Two bearings carry the steel rotor of a vacuum pump, one in each cast iron end plate, at up to 1,720 rpm. Measured from the plate's inner face, the bearing has a 25 mm bore, 16 mm deep, before a shaft seal begins. Pumped oil arrives from above through a 4 mm drilling, 10 mm from that face. The journal is 19.96 mm across. With 1.5 bar between exhaust and vacuum on a 66 x 90 mm rotor, each bearing carries about 450 N. Both must line up closely, because the rotor seals with a 0.04 mm gap. Make 6,000 a year for oil at 70 °C.

450 N on 20 x 15 mm is 1.5 MPa, at a surface speed of 1.8 m/s. Tin bronze CuSn12 with pumped oil suits that, and a plain bush takes less room than a rolling bearing in a 25 mm bore.

It is turned from bar, 15 mm long, so it lies 0.5 mm below the plate's face and 0.5 mm short of the seal. The outside is 25.05 mm, and the 0.05 mm of grip holds it without a pin. A 0.5 mm chamfer leads it in.

Pressing closes and shifts a bore, so the 20 mm bore is finished in the plate, true to the plate's own locating holes. It leaves 0.04 mm on the journal. The 4 mm oil hole is also drilled after pressing, 9.5 mm from the bush's inner end, and so meets the drilling without any need to turn the bush to a mark.

The part in build123d (millimetres):

```python
"""Bush. Its inner end is at z = 0, 0.5 mm below the plate's inner face, and z runs toward the seal.

y is upward from the shaft's line; the plate's top, from which the oil hole is drilled, is at y = 50.
"""

import math
from collections import namedtuple
from build123d import *

DECK = 50
JOURNAL, BUSH_D, BUSH_L, BUSH_SUNK, BUSH_GRIP = 20, 25, 15, 0.5, 0.05
SEAL_FLOOR = BUSH_L + 2 * BUSH_SUNK  # from a plate's inner face
OIL_Z = 10
G34, G14, G18 = 26.44, 13.16, 9.73  # pipe threads G3/4, G1/4 and G1/8
THREADS = {4: (0.7, 3.3), 5: (0.8, 4.2), 6: (1, 5), 8: (1.25, 6.8), 18: (1, 17), G18: (0.907, 8.8), G14: (1.337, 11.8), G34: (1.814, 24.5)}  # pitch, core
UP = (Align.CENTER, Align.CENTER, Align.MIN)
WAYS = {"+X": (1, 0, 0), "-X": (-1, 0, 0), "+Y": (0, 1, 0), "-Y": (0, -1, 0), "+Z": (0, 0, 1), "-Z": (0, 0, -1)}
DRILL_POINT, LEAD_IN = 140, 30


def tan(degrees):
    return math.tan(math.radians(degrees))


def side(way, level):
    """The plane at that coordinate, looking that way."""
    return Plane(Vector(WAYS["+" + way[1]]) * level, x_dir=WAYS["+Y" if way[1] == "X" else "+X"], z_dir=WAYS[way])


def on(plane, points):
    """Points of a piece as they fall on a plane."""
    return [tuple(plane.to_local_coords(Vector(p)))[:2] for p in points]


Holes = namedtuple("Holes", "kind d depth at")
Machined = namedtuple("Machined", "way level holes")
CENTRE, GROOVE_W = [(0, 0)], 3
BUSH_FACES = [  # cut once it is pressed into its plate
    Machined("+Y", DECK, [Holes("drill", 4, DECK - JOURNAL / 2 + 1, [(0, 0, OIL_Z - BUSH_SUNK)])]),
    Machined("-Z", -BUSH_SUNK, [Holes("bore", JOURNAL, SEAL_FLOOR, CENTRE)])]


def core_hole(holes, face):
    """The drilling that goes before a tap or reamer, unless the face has one of that size."""
    if holes.kind == "ream" and holes.d <= 8:
        return [holes._replace(kind="drill", d=holes.d - 0.2, depth=holes.depth + 1)]
    if holes.kind == "tap" and all(other.d != THREADS[holes.d][1] for other in face.holes):
        pitch, core = THREADS[holes.d]
        return [holes._replace(kind="drill", d=core, depth=holes.depth + 3 * pitch)]
    return []


def machine(faces):
    """Faces the piece that is being built, and cuts each face's holes."""
    for face in faces:
        plane = side(face.way, face.level)
        with Locations(plane):
            Box(600, 600, 50, align=UP, mode=Mode.SUBTRACT)
            for kind, d, depth, at in [h for holes in face.holes for h in core_hole(holes, face) + [holes]]:
                inner, outer = ((d - GROOVE_W) / 2, (d + GROOVE_W) / 2) if kind == "groove" else (0, d / 2)
                point = outer / tan(DRILL_POINT / 2) * (kind == "drill")
                hole = turned((inner, 0), (inner, -depth - point), (outer, -depth), (outer + depth * tan(LEAD_IN) * (kind == "lead"), 0))
                with Locations(*on(plane, at)):
                    add(hole, mode=Mode.SUBTRACT)


def turned(*profile):
    """A profile of (radius, z), turned about z."""
    return Solid.revolve(Face(Wire.make_polygon([(r, 0, z) for r, z in profile])), 360, Axis.Z)


def tube(outer, inner, length):
    return turned((inner / 2, 0), (outer / 2, 0), (outer / 2, length), (inner / 2, length))


with BuildPart() as bush:
    add(tube(BUSH_D + BUSH_GRIP, JOURNAL, BUSH_L))
    chamfer(bush.edges().filter_by(GeomType.CIRCLE).group_by(Axis.Z)[-1], 0.5)
    machine(BUSH_FACES)

result = bush.part
```
